- Backs a quarter of the touch-sensitive rubber edge round the foot of a mobile camera pedestal.
- Datum: the pedestal's axis, at half the edge's height.
- The rubber edge is 48 mm high and lies against a 396 mm radius. Its fixing flange is 4 mm thick, and the hollow bead takes up the top 20 mm.
- The edge trips at 25 N after 1.5 mm, so its backing has to stay firm.
- Joining plates behind each meeting of two quarters: 76 mm wide, 44 mm high, outer face at 391 mm radius. They hang from the chassis.
- A 4 mm cable leaves the edge's back 8° before one end of a quarter, 14 mm up.
- 40 a year.

Between radii of 391 and 396 mm there is room for exactly 5 mm of metal. A strip of 5052, 48 mm high, is laser-cut flat and rolled. Joined at their ends, four of them form a closed ring, and each works as an arch between its supports.

A band covers 89.6°, which leaves a gap of about 3 mm at each joint for errors in rolling.

At each end two M4 screws go into the joining plate, about 10 and 31 mm from the joint and at different heights. Their heads are sunk, because the rubber edge lies flat over them.

Seven M4 threads, 14.5° apart and 11 mm below the middle, hold the flange underneath the bead. Five millimetres gives them seven turns.

A 7 mm hole passes the edge's cable. Every band has it, though only one uses it, so that all four are alike.

The part in CadQuery (millimetres):

```python
"""Bumper band."""

import math
import cadquery as cq

CLEAR = {3: 3.4, 4: 4.5, 5: 5.5, 6: 6.6, 8: 9}
SUNK_HEAD = 2.24  # ISO 10642 head, in diameters
BUMPER_H = 48
BUMPER_GAP = 0.2
EDGE_SCREWS, EDGE_SCREW_FROM, EDGE_SCREW_Z = 7, 1.5, -11  # to a quarter
BAND_R, BAND_T, BAND_SCREWS, EDGE_LEAD = 396, 5, [(1.5, 10), (4.5, -10)], (82, 14)  # degrees from the middle of a joint, BUMPER_GAP beyond the band's end, and height


def outward(angle, r, z):
    """An upright face at radius r that looks away from the axis; its y is up."""
    c, s = math.cos(math.radians(angle)), math.sin(math.radians(angle))
    return cq.Workplane(cq.Plane(origin=(r * c, r * s, z), xDir=(-s, c, 0), normal=(c, s, 0)))


BAND_HOLES = [outward(angle, BAND_R, z) for a, z in BAND_SCREWS for angle in (a, 90 - a)]
EDGE_HOLES = [outward(EDGE_SCREW_FROM + (90 - 2 * EDGE_SCREW_FROM) * k / (EDGE_SCREWS - 1), BAND_R, EDGE_SCREW_Z) for k in range(EDGE_SCREWS)]
BAND_LEAD = outward(EDGE_LEAD[0], BAND_R, EDGE_LEAD[1])


def drill(body, pattern, d, depth):
    for face in pattern:
        body = body.copyWorkplane(face).pushPoints([(0, 0)]).hole(d, depth)
    return body


def countersink(body, pattern, m, depth):
    for face in pattern:
        body = body.copyWorkplane(face).pushPoints([(0, 0)]).cskHole(CLEAR[m], SUNK_HEAD * m, 90, depth)
    return body


def ring_arc(r, t, height, start, end):
    """Part of an upright band with the outer radius r, centred on z = 0."""
    return (
        cq.Workplane("XZ")
        .moveTo(r - t / 2, 0)
        .rect(t, height)
        .revolve(end - start, (0, 0, 0), (0, 1, 0))
        .rotate((0, 0, 0), (0, 0, 1), start)
    )


def make_bumper_band():
    # Four of them close to a stiff ring behind the safety edge
    band = ring_arc(BAND_R, BAND_T, BUMPER_H, BUMPER_GAP, 90 - BUMPER_GAP)
    band = countersink(band, BAND_HOLES, 4, 2 * BAND_T)
    band = drill(band, EDGE_HOLES, 4, 2 * BAND_T)
    return drill(band, [BAND_LEAD], 7, 2 * BAND_T)


result = make_bumper_band()
```
